- Job: the foot of a telescopic lifting column that carries a robot arm. It ties the column to a cart and bears the lower lifting drive.
- Datum: column axis, x and y in mm.
- On top stands a 163 mm square tube, with M10 screw channels at (±72, ±72), reached only from below.
- Also on top: a gear motor with three M5 threads at (41.6, 35), (10.4, 35) and (26, 8), and a rail with two M3 threads at (-8, 51) and (0, 51).
- The cart is flat and takes M8 bolts at (±92, ±76). Nothing may stand out below.
- Side brackets need M6 threads at (±92, ±38) and (48, ±86).
- Loads: 330 N m of tilt from any side in work, and 630 N m while the shoulder's brake catches the arm; the drive presses down with up to 2.8 kN.
- Dry halls; 1,500 a year.

The plate has to spread a tilting load from the tube to four bolts just outside it, and stay flat underneath. I mill it from 6061-T6 plate, 204 × 180 × 15 mm.

With the tilt over a corner, one anchor takes up to 630 / 0.239 = 2.64 kN. It acts 20 mm from the nearest tube screw, so 53 N m bends the plate. Even with that screw's 22.4 mm countersink taken out of a 30 mm strip at full depth, that is 6 × 53,000 / (7.6 × 15²) = 186 MPa, under the yield strength of 240 MPa.

The thickness also buries the screw heads. The M10 and M5 screws are countersunk from below. The rail's M3 screws sit in 11 mm deep counterbores that leave 4 mm to clamp, so short screws do.

The bolt holes are 9 mm. The M6 threads at y = ±86 leave only 1 mm to the edge, so they suit light brackets only. The tube's face is 4.5 mm from their middle, and a standard 10 mm head needs 5 mm, so it would foul the tube by 0.5 mm. I therefore specify M6 cap screws with heads turned down to 8 mm for these two, without washers, which clears the tube by 0.5 mm. On a 6.6 mm hole such a head bears on only 16 mm², so I limit them to 3 N m: about 2.5 kN, or 156 MPa under the head.

CAD program (OpenSCAD, mm):

```openscad
// Bottom plate.

$fn = 96;
eps = 0.01;

CLEAR = [[3, 3.4], [4, 4.5], [5, 5.5], [6, 6.6], [8, 9], [10, 11]];
SUNK_HEAD = 2.24;  // ISO 10642 head over thread
OUTER_CHANNEL = 72;
OUTER_SCREW = 10;
BOTTOM_PLATE = [204, 180, 15];
ANCHORS = [92, 76];
PLATE_CORNER = 4;
SIDE_HOLES = [48, 86];
GEARBOX_HOLES_R = 18;
GEARBOX_HOLES = [30, 150, 270];
SPINDLE_AT = 26;
RAIL_AT = [-4, 51];
RAIL_SCREWS = 8;
RAIL_GRIP = 4;

long = BOTTOM_PLATE.x;
wide = BOTTOM_PLATE.y;
thick = BOTTOM_PLATE.z;

// Screws of a gear motor (M5) and of its switch rail (M3)
motor = [for (a = GEARBOX_HOLES) [SPINDLE_AT, SPINDLE_AT] + polar(GEARBOX_HOLES_R, a)];
rail = [for (x = [-RAIL_SCREWS / 2, RAIL_SCREWS / 2]) RAIL_AT + [x, 0]];

function clear(d) = lookup(d, CLEAR);

function head_of(d) = 1.5 * d + 1;

function polar(r, angle) = r * [cos(angle), sin(angle)];

function square_of(x, y) = [for (i = [-1, 1], k = [-1, 1]) [i * x, k * y]];

function bracket_holes() = concat(
    [for (k = [-1, 1]) [SIDE_HOLES.x, k * SIDE_HOLES.y]],
    square_of(ANCHORS.x, ANCHORS.y / 2)
);

module at(places) {
    for (p = places)
        translate(p) children();
}

module hole(r, deep) {
    translate([0, 0, -eps])
        cylinder(r = r, h = deep + 2 * eps);
}

// Head at the underside of the plate
module countersunk(d, deep) {
    head_r = SUNK_HEAD * d / 2;
    hole(clear(d) / 2, deep);
    translate([0, 0, -eps])
        cylinder(r1 = head_r + eps, r2 = 0, h = head_r + eps);
}

module rail_screw_seat(thick) {
    hole(clear(3) / 2, thick);
    translate([0, 0, -eps])
        cylinder(r = head_of(3) / 2 + 0.25, h = thick - RAIL_GRIP + eps);
}

module plate() {
    difference() {
        linear_extrude(thick)
            offset(r = PLATE_CORNER)
                square([long - 2 * PLATE_CORNER, wide - 2 * PLATE_CORNER], center = true);

        at(square_of(ANCHORS.x, ANCHORS.y))
            hole(clear(8) / 2, thick);
        at(bracket_holes())  // M6; the two beside the tube take screws with heads turned down to 8
            hole(3, thick);
        at(square_of(OUTER_CHANNEL, OUTER_CHANNEL))
            countersunk(OUTER_SCREW, thick);
        at(motor)
            countersunk(5, thick);
        at(rail)
            rail_screw_seat(thick);
    }
}

plate();
```
